At each end of its 90° swing, an air-driven vane must be caught by a stop that fills the corner between the vane and a fixed divider, in a chamber of 72 mm bore with floors at ±23 mm and a 30 mm hub. With the divider towards +x, its flank runs at 45° and passes 7.4 mm from the axis; the vane must halt at 134.25° from +x, where its 12 x 30 mm rubber bumper, centred at 23 mm radius, stands 8 mm off the vane's middle plane. The blow reaches 3.4 kN, air let in beside the divider through a 3.5 mm hole must pass the stop to reach the vane, and a 9 x 2.5 mm rubber disc at each end has to keep it from rattling; 20,000 are needed a year, alike for both sides.

At 20,000 a year a moulding in PA6-GF30 suits: stiff, light and with no machining. A solid sector would sink and warp, so it is cored by five slots, which leave six ribs of about 4.2 mm behind 3 mm faces. Four ribs stand behind the bumper: 3.4 kN / (4 x 4.2 x 12 mm) = 17 MPa.

The slots open towards the bore, where the core draws out with 0.6° draft. Four cross webs stop at 33 mm radius, so the slots stay connected along the bore. The divider's flank is closed from z = -14.5 to 3 mm and covers two of the slots; the other three leave 3 x 3 x 3.7 mm = 33 mm² for the air, against 9.6 mm² in the inlet hole.

A raised pad meets the bumper and sets the angle; it leans 0.75° to the face round it and stands 0.5 mm proud at the bumper's centre. The block is 45.6 mm long and has 0.05 mm play in the bore and 0.6 mm at the hub, for moulding scatter. Each end has a 2 mm deep pocket for its disc. Turned over, the block fits the other side.

The model, in CadQuery:

```python
"""Stop block."""

import math
import cadquery as cq

pad_x = 49
core_draft = 3
bore_d = 72
chamber_l = 46
vane_t = 13
swing = 90
overswing = 1.5  # the stops lie so much further apart, to keep the swing within 90 +4/0
squeeze = 0.3
bumper_h = 1.5
holder_t = 2.5
holder_x = 8
holder_y = 23
wedge_apex = 10.5
divider_gap = 0.05
divider_chamfer = 1.2
stop_in, stop_play, stop_end_gap, stop_tip_x = 15.6, 0.05, 0.2, 29.1  # the gap at the hub takes up the moulding's scatter
stop_wall, stop_rib, stop_slots, stop_draft = 3, 4.2, 5, 0.6
channel_r, web_xs, web_t = 33, (-1.5, 5.5, 12.5, 19.5), 3  # air passes outside this radius
anvil_h, anvil_l, anvil_from = 0.8, 34, 15  # the pad that the bumper strikes
holder_pocket_d = 10
floor_z = chamber_l / 2
stroke = swing + overswing
anvil_angle = 90 - stroke / 2
stop_offset = vane_t / 2 + bumper_h
stop_z = floor_z - stop_end_gap
stop_pitch = (2 * stop_z - stop_rib) / stop_slots
holder_z = floor_z + squeeze - holder_t


def tan(degrees):
    return math.tan(math.radians(degrees))


def around(r, degrees):
    return cq.Vector(r * math.cos(math.radians(degrees)), r * math.sin(math.radians(degrees)), 0)


def turned(profile):
    """A solid of revolution about Z, from its (radius, height) corners."""
    return cq.Workplane("XZ").polyline(profile).close().revolve(360, (0, 0, 0), (0, 1, 0))


def stop_plan(inset, face):
    """The +Y block seen along the shaft, between the divider's flank and a face that lies so far from the vane's middle plane."""
    flank = wedge_apex * math.cos(math.radians(swing / 2)) - divider_gap - inset
    hub = cq.Workplane("XY").circle(stop_in + inset).extrude(stop_z, both=True)
    return (
        cq.Workplane("XY")
        .transformed(rotate=(0, 0, swing / 2))
        .moveTo(face + inset, -flank)
        .rect(bore_d, bore_d, centered=False)
        .extrude(stop_z, both=True)
        .cut(hub)
    )


def stop_barrel():
    """The chamber, less the play that a block has in it; the tip beside the divider is blunt."""
    r, c = bore_d / 2 - stop_play, divider_chamfer
    barrel = turned([(0, -stop_z), (r - c, -stop_z), (r, c - stop_z), (r, stop_z - c), (r - c, stop_z), (0, stop_z)])
    kept = cq.Workplane("YZ", origin=(stop_tip_x, 0, 0)).rect(2 * bore_d, 2 * bore_d).extrude(-2 * bore_d)
    return barrel.intersect(kept)


def holder_pocket():
    r, flare = holder_pocket_d / 2, (stop_z - holder_z) * tan(core_draft)
    pocket = turned([(0, holder_z), (r - flare, holder_z), (r, stop_z), (0, stop_z)])
    return pocket.translate((holder_x, holder_y, 0))


def stop_envelope():
    """The block before it is cored."""
    face = cq.Plane(
        origin=around(stop_offset + anvil_h, anvil_angle),
        xDir=around(1, 90 + anvil_angle),
        normal=around(-1, anvil_angle),
    )
    anvil = (
        cq.Workplane(face)
        .center(anvil_from + bore_d / 4, 0)
        .rect(bore_d / 2, anvil_l)
        .extrude(anvil_h, taper=swing / 2 + core_draft)
    )
    return stop_plan(0, stop_offset + anvil_h).union(anvil).intersect(stop_barrel())


def stop_coring():
    """The slots between the ribs, drawn along +Y; they run through at the bore, to pass the air."""
    slot = stop_pitch - stop_rib
    r, lean = bore_d / 2, bore_d / 2 * tan(stop_draft)

    webs = cq.Workplane("XY")
    for x in web_xs:
        webs = webs.polyline(
            [(x - web_t / 2 - lean, 0), (x + web_t / 2 + lean, 0), (x + web_t / 2, r), (x - web_t / 2, r)]
        ).close()
    webs = webs.extrude(stop_z, both=True)

    channel = cq.Workplane("XY").circle(pad_x).circle(channel_r).extrude(stop_z, both=True)

    slots = cq.Workplane("YZ")
    for i in range(stop_slots):
        z = (i - (stop_slots - 1) / 2) * stop_pitch
        slots = slots.polyline(
            [(0, z + lean - slot / 2), (r, z - slot / 2), (r, z + slot / 2), (0, z + slot / 2 - lean)]
        ).close()
    slots = slots.extrude(r, both=True)

    return stop_plan(stop_wall, stop_offset + anvil_h).cut(webs).union(channel).intersect(slots)


pocket = holder_pocket()
result = stop_envelope().cut(stop_coring()).cut(pocket).cut(pocket.mirror("XY"))
```
